An orbital shaker swings 980 g of platform and plates on a 1.5 mm crank. That calls for 980 x 1.5 = 1,470 g mm on the opposite side. Two identical weights, stacked on the crank, share it: 735 g mm each.

Take the motor's axis as origin, with the crank's throw toward +y. The weights lie on a thin disc above the crank's hub and surround its 16 mm neck. M3 screws go down through both into the hub at (±11, -4) mm. A speed sensor reaches in to 39 mm from the axis, and the housing is 9 mm above the disc. Both weights and the screw heads, 1.65 mm high, must turn freely in that space.

At 1,100 rpm each weight pulls outward with 0.000735 x 115² = 9.7 N. It must be impossible to fit one the wrong way round. They run indoors, under cover. We build 3,000 shakers a year, so 6,000 weights.

Height is short: 9 mm for two weights and the screw heads. Steel does it with 3 mm each, while aluminium would need about three times that and hit the housing. A flat plate of S235, cut by laser, is all it takes.

The weight is a 150° sector of 37.5 mm radius, which passes the sensor by 1.5 mm. Beyond a centre disc of 16 mm radius it gives 2/3 x (37.5³ - 16³) x sin 75° x 3 x 0.00785 = 738 g mm, and the holes take off about 2. A half circle would need 20% more sector for only 3.5% more effect.

The centre disc closes the ring round the neck, with a 16.2 mm hole. It also carries the screws. Without it their 3.4 mm holes would break out, since the sector's edges pass 1 mm from their centres.

Both holes lie 4 mm to the heavy side of the axis, so a weight turned end for end does not meet the threads.

The part in build123d (millimetres):

```python
"""Counterweight."""

from math import cos, radians, sin
from build123d import *

HUB_D = 30
NECK_D = 16
WEIGHT_R, WEIGHT_T, WEIGHT_ANGLE, WEIGHT_SCREW = 37.5, 3, 150, (11, -4)  # the screws are off centre, so that they fit one way only
CLEAR = {3: 3.4, 4: 4.5, 5: 5.5}  # ISO 273 medium
WEIGHT_SCREWS = [(s * WEIGHT_SCREW[0], WEIGHT_SCREW[1]) for s in (-1, 1)]


def hub_holes():
    with BuildSketch() as holes:
        Circle(NECK_D / 2 + 0.1)
        with Locations(*WEIGHT_SCREWS):
            Circle(CLEAR[3] / 2)
    return holes.sketch


x, y = WEIGHT_R * sin(radians(WEIGHT_ANGLE / 2)), -WEIGHT_R * cos(radians(WEIGHT_ANGLE / 2))
with BuildPart() as weight:
    with BuildSketch() as outline:
        with BuildLine():
            ThreePointArc((-x, y), (0, -WEIGHT_R), (x, y))
            Polyline((x, y), (0, 0), (-x, y))
        make_face()
        Circle(HUB_D / 2 + 1)
        fillet([v for v in outline.vertices() if v.Y < -1], 2)
        add(hub_holes(), mode=Mode.SUBTRACT)
    extrude(amount=WEIGHT_T)

result = weight.part
```
